- Sets the distance between two taper roller bearings, back to back in a robot arm's pivot hub, and so their preload.
- Shaft: 39.97 mm across.
- Inner rings: bore 40 mm; the faces toward the middle are 46 mm across and nominally 40 mm apart.
- The hub's bore between the bearings is 62 mm.
- The shaft goes in last, through bearings and spacer together, so the spacer mustn't sag out of line before that.
- End screws clamp the whole stack with 37 kN.
- The pivot only rocks. It is greased once, for life, behind seals.
- Five pivots a robot: 600 a year.

Everything here turns about one axis, so it is turned from C45 tube and blackened.

The body is 46 mm outside, to match the inner rings' faces, and 40.2 mm inside, to slip over the shaft. After the 0.5 mm chamfers each end face keeps 257 mm². The 37 kN clamp presses on it with 144 MPa, which C45 carries.

A plain tube would drop 8 mm to the bottom of the hub's bore before the shaft arrives. So the middle has a collar, 61 mm across and 20 wide. With 0.5 mm all round in the 62 mm bore it keeps the sleeve nearly central, and the shaft's chamfer finds its way in. The collar stays 10 mm away from either bearing, which leaves space for grease.

The length is nominally 40 mm. Each sleeve is faced to suit its own pair of bearings, 0.03 mm short, so that clamping gives the preload.

The model, in CadQuery:

```python
"""Cone sleeve. Stands between the cones. It is faced to suit its pair, 0.03 short, and so sets their preload. Its collar centres it in the hub until the shaft comes."""

import cadquery as cq

LEAD_IN = 0.5  # chamfer on the edges of the sleeve's ends and of its collar
SHAFT_D = 40
CUP_SHOULDER = 62
CUP_Y = 20
SLEEVE_OD, SLEEVE_COLLAR = 46, (CUP_SHOULDER - 1, 20)

bore = SHAFT_D / 2 + 0.1

collar = (
    cq.Workplane("XY", origin=(0, 0, CUP_Y))
    .cylinder(SLEEVE_COLLAR[1], SLEEVE_COLLAR[0] / 2)
    .edges("%CIRCLE")
    .chamfer(LEAD_IN)
)

result = (
    cq.Workplane("XY")
    .circle(SLEEVE_OD / 2)
    .extrude(2 * CUP_Y)
    .union(collar)
    .faces(">Z")
    .workplane(origin=(0, 0, 2 * CUP_Y))
    .hole(2 * bore)
    .faces("<Z or >Z")
    .edges()
    .chamfer(LEAD_IN)
)
```
